- Fixed internal gear of a 120:1 strain wave reducer; 3,000 a year.
- Datum: its seat on a bearing ring, z = 0, motor side positive.
- The ring offers an 88 mm centring bore, 5 deep, with an 88 × 1.5 O-ring in a step round its mouth. On a 100 mm circle it has M4 threads at 45° and every 90°, and M5 threads at 11.25° and every 22.5°.
- The housing plate lies at z = 14, with a 110 mm register. Its sixteen M5 bolts reach the ring; four M4 × 16 screws must stay below the plate.
- The mating gear has 240 teeth on 82.2 mm, from z = 0 to 13.5, sprung oval by ±0.35. They are 0.5 wide at the pitch line and 0.3 high above it, with S-shaped flanks leaning 12°.
- Torque: 353 N m, rarely 686. Backlash: 20 seconds of arc.
- It must leave its seat without levering.
- Hardened steel can only be ground.

A ratio of 120 against 240 teeth needs 242 here. Their pitch circle is 82.2 + 2 × 0.35 = 82.9 mm. The gaps are 0.002 mm wider than the mating teeth, which is 10 seconds of arc, and reach 0.38 beyond the pitch circle, so the sprung tips don't touch bottom.

I turn it from 42CrMo4 hollow bar, bought quenched and tempered. At about 30 HRC it can still be cut, so the teeth are broached right through at final hardness, and nothing distorts them afterwards. Pilot, rim and faces are then ground from the teeth, so they run true to the mesh.

The pilot is 87.98 mm by 4 long, which leaves 0.02 play and 1 mm below it. A 0.8 mm lead-in on the teeth helps the gear slide over its mate. M4 heads sit in counterbores 4.5 deep, 0.5 below the plate. Four M4 jacking threads, midway between bolts, push the gear off its seat. Between tooth roots and bolt holes 5.4 mm of steel remains.

The model, in CadQuery:

```python
"""Circular spline."""

import cadquery as cq
from math import asin, cos, radians, sin

EDGE, SMALL_EDGE = 0.5, 0.3  # chamfers on rims, pilots and bores
BOLT_HOLE = 5.5  # ISO 273 clearance for the user's M5 bolts
SCREW_D = 4
SCREW_HOLE = 4.5
SCREWS = 4
PILOT_PLAY = 0.02  # of each gear's ground pilot in its bearing ring
FLEX_TEETH = 240
SPLINE_TEETH = FLEX_TEETH + 2
STROKE = 0.35  # the cam bends the flexspline so far out on its long axis and in on its short one
FLEX_PITCH_D = 82.2  # module 0.34
SPLINE_PITCH_D = FLEX_PITCH_D + 2 * STROKE
FLANK_LEAN, TOOTH_W = 12, 0.5
BACKLASH = 0.002  # 10 seconds of arc, set by grading gears and wave generators and keeping them as matched sets
SPLINE_TIP, SPLINE_ROOT = (0.5, 0.25), (0.7, 0.38)  # these enclose the path of the flexspline's teeth
TIP_STOCK = 0.05  # the form cutters also size the tips
SPLINE_BORE = SPLINE_PITCH_D - 2 * (SPLINE_TIP[1] + TIP_STOCK)
LENGTH = 42
INNER_D = 110  # rim, h7, for the housing plate's register
INNER_Z = 6.5
INNER_W = 21.5
PILOT_D = 88
PILOT_L = 4
SPLINE_Z = INNER_Z + INNER_W
SPLINE_T = LENGTH - SPLINE_Z
INNER_CIRCLE, INNER_BOLTS = 100, 16
INNER_BOLT_START = 180 / INNER_BOLTS
SPLINE_SCREW_START = 45
COUNTERBORE_D, COUNTERBORE_DEPTH = 8, 4.5
TEETH_LEAD = 0.8  # lead-in over the teeth's whole depth


def tooth_points(count, d, width, outward, inward, steps=2):
    """A ring of S-shaped flanks, anticlockwise; each arc has steps + 1 points. The first wave stands out on +X."""
    lean = radians(FLANK_LEAN)

    def arc(radius, height, way):
        turn = asin(sin(lean) + height / radius) - lean
        angles = [lean + turn * k / steps for k in range(steps + 1)]
        return [(d / 2 + way * radius * (sin(a) - sin(lean)), width / 2 - way * radius * (cos(lean) - cos(a))) for a in angles]

    def rotated(x, y, angle):
        return cq.Vector(x * cos(angle) - y * sin(angle), x * sin(angle) + y * cos(angle), 0)

    falling = arc(*outward, 1)[::-1] + arc(*inward, -1)[1:]
    wave = [(x, -y) for x, y in falling[::-1]] + falling
    return [[rotated(x, y, radians(k * 360 / count)) for x, y in wave] for k in range(count)]


def spline_gaps():
    return tooth_points(SPLINE_TEETH, SPLINE_PITCH_D, TOOTH_W + BACKLASH, SPLINE_ROOT, SPLINE_TIP)


def toothed_wire(waves):
    """Four arcs and two lands for each tooth."""
    edges = []
    for wave, following in zip(waves, waves[1:] + waves[:1]):
        arcs = [cq.Edge.makeThreePointArc(*wave[k:k + 3]) for k in (0, 2, 5, 7)]
        between = cq.Edge.makeLine(wave[9], following[0])
        edges += [*arcs[:2], cq.Edge.makeLine(wave[4], wave[5]), *arcs[2:], between]
    return cq.Wire.assembleEdges(edges)


bore, pilot, rim = SPLINE_BORE / 2, (PILOT_D - PILOT_PLAY) / 2, INNER_D / 2
spline = (
    cq.Workplane("XZ")
    .polyline([
        (bore + TEETH_LEAD, -PILOT_L),
        (pilot - EDGE, -PILOT_L),
        (pilot, -PILOT_L + EDGE),
        (pilot, 0),
        (rim - SMALL_EDGE, 0),
        (rim, SMALL_EDGE),
        (rim, SPLINE_T - SMALL_EDGE),
        (rim - SMALL_EDGE, SPLINE_T),
        (bore, SPLINE_T),
        (bore, -PILOT_L + TEETH_LEAD),
    ])
    .close()
    .revolve(360, (0, 0, 0), (0, 1, 0))
)
spline = (
    spline.faces(">Z").workplane(origin=(0, 0, SPLINE_T))
    .polarArray(INNER_CIRCLE / 2, INNER_BOLT_START, 360, INNER_BOLTS)
    .hole(BOLT_HOLE)
    .faces(">Z").workplane(origin=(0, 0, SPLINE_T))
    .polarArray(INNER_CIRCLE / 2, SPLINE_SCREW_START, 360, SCREWS)
    .cboreHole(SCREW_HOLE, COUNTERBORE_D, COUNTERBORE_DEPTH)
    .faces(">Z").workplane(origin=(0, 0, SPLINE_T))
    .polarArray(INNER_CIRCLE / 2, 0, 360, SCREWS)  # jacking threads
    .hole(SCREW_D)
)
gaps = (
    cq.Workplane("XY")
    .add(toothed_wire(spline_gaps()))
    .toPending()
    .extrude(PILOT_L + SPLINE_T)
    .translate((0, 0, -PILOT_L))
)

result = spline.cut(gaps)
```
